When a fuse blows, its striker turns a long insulating rod that trips the switch. This piece carries the rod's rear end.

With x from the cubicle's middle, y back from the front edge of its side walls and z from the floor, the rod's axis lies at x 223.5, z 1022. The rod ends in a 10 mm journal, 8 long, behind a shoulder, 20 across, at y 744.5. The shoulder must find a stop within about half a millimetre, because that keeps the rod's front coupling engaged. The cubicle's right wall, 2 mm sheet, has its inner face at x 248.

The rod turns only 11°, and a striker pushes up with 80 N. A live bar has its nearest corner at x 101, y 670, z 975; keep 120 of air to it. Indoors, 800 a year.

A light load, a small turn and a wall 24.5 away ask for no more than an angle of sheet. It is laser cut and bent from 2 mm galvanised steel.

One leg stands across the rod with its front face at y 745, so the shoulder stops after 0.5. Its 10.3 hole is the bearing: at 80 N and 11° a bush would add nothing. The other leg runs 32 back along the wall and takes two 5 mm rivets at z 1008 and 1036.

The angle is 48 high. The striker's push acts in the plane of the first leg, where the sheet is stiffest. That leg ends 15 past the rod's axis, at x 208.5, which keeps it more than 130 from the live bar.

The part in CadQuery (millimetres):

```python
"""Trip bracket."""

import cadquery as cq

WIDTH = 500
SHEET = 2
BEND_R = 2
SIDE = WIDTH / 2
INNER = SIDE - SHEET
RIVET_HOLE = 5.1
TRIP_AT = (223.5, 1022)
TRIP_BRACKET_Y = 745
TRIP_RIVETS = [(TRIP_BRACKET_Y + 20, TRIP_AT[1] - 14), (TRIP_BRACKET_Y + 20, TRIP_AT[1] + 14)]

bracket = (
    cq.Workplane("XY", origin=(0, 0, TRIP_AT[1] - 24))
    .polyline([
        (TRIP_AT[0] - 15, TRIP_BRACKET_Y),
        (INNER, TRIP_BRACKET_Y),
        (INNER, TRIP_BRACKET_Y + 32),
        (INNER - SHEET, TRIP_BRACKET_Y + 32),
        (INNER - SHEET, TRIP_BRACKET_Y + SHEET),
        (TRIP_AT[0] - 15, TRIP_BRACKET_Y + SHEET),
    ])
    .close()
    .extrude(48)
)
bracket = bracket.edges("|Z and >X and <Y").fillet(BEND_R + SHEET)
bracket = bracket.edges(
    cq.selectors.NearestToPointSelector((INNER - SHEET, TRIP_BRACKET_Y + SHEET, TRIP_AT[1]))
).fillet(BEND_R)

trip_hole = (
    cq.Workplane("XZ", origin=(0, TRIP_BRACKET_Y + SHEET, 0))
    .pushPoints([TRIP_AT])
    .circle(10.3 / 2)
    .extrude(SHEET)
)
rivet_holes = (
    cq.Workplane("YZ", origin=(INNER - SHEET, 0, 0))
    .pushPoints(TRIP_RIVETS)
    .circle(RIVET_HOLE / 2)
    .extrude(SHEET)
)

result = bracket.cut(trip_hole).cut(rivet_holes)
```
